Design the removable pin for a cabinet door's hinge, three per cabinet and 3,600 a year. Starting from the outer face of the first fixed knuckle, two knuckles with 6.2 mm bores span 32 mm, with the door's forked bracket, also bored 6.2, between them; from 3 mm outside either knuckle the door's lining comes within 4.5 mm of the axis. A DIN 6799 clip of size 4, 9 mm across and 0.7 mm thick, secures the far end. A push on the open door loads the pin with 1,770 N at the bracket, and as the pin is also the door's only earth path, its surface must conduct without a coating in a dry room.

Bare metal has to stay clean for years, so I turn the pin from 303 stainless, which machines freely and needs no plating. The shank is 6 mm, giving 0.2 mm of play in the bores. The bracket loads it in double shear: 1,770 / (2 x 28.3) is about 31 MPa.

The clip's groove is 4 mm in diameter and 0.8 mm wide and starts 32.6 mm from the head, so the pin has 0.7 mm of end play. The clip's radius of 4.5 mm is all that the door's lining allows, so it has to sit within 3 mm of the knuckle, and here it does. The shank ends at 35.5 mm, which leaves 2.1 mm of metal behind the groove.

The head is 7.5 mm across: larger than the bore, and 0.75 mm clear of the lining. It is 13 mm long with a 1.5 mm chamfer. The shank's tip has a 0.5 mm chamfer to find the bores.

The model, in OpenSCAD:

```openscad
// Hinge pin. Headed pin with a groove for the clip. Origin: under the head; the shank points to +z.

$fn = 96;

PIN_D = 6;
PIN_L = 35.5;
PIN_HEAD_D = 7.5;
PIN_HEAD_L = 13;
PIN_CHAMFER = 0.5;
PIN_NOSE = 1.5;
CLIP_GROOVE = 4;
CLIP_SLOT = 0.8;
CLIP_AT = 32.6;

module pin() {
    rotate_extrude()
        polygon([
            // head
            [0, -PIN_HEAD_L],
            [PIN_HEAD_D / 2 - PIN_NOSE, -PIN_HEAD_L],
            [PIN_HEAD_D / 2, -PIN_HEAD_L + PIN_NOSE],
            [PIN_HEAD_D / 2, 0],
            // shank, with the clip groove
            [PIN_D / 2, 0],
            [PIN_D / 2, CLIP_AT],
            [CLIP_GROOVE / 2, CLIP_AT],
            [CLIP_GROOVE / 2, CLIP_AT + CLIP_SLOT],
            [PIN_D / 2, CLIP_AT + CLIP_SLOT],
            [PIN_D / 2, PIN_L - PIN_CHAMFER],
            [PIN_D / 2 - PIN_CHAMFER, PIN_L],
            [0, PIN_L]
        ]);
}

pin();
```
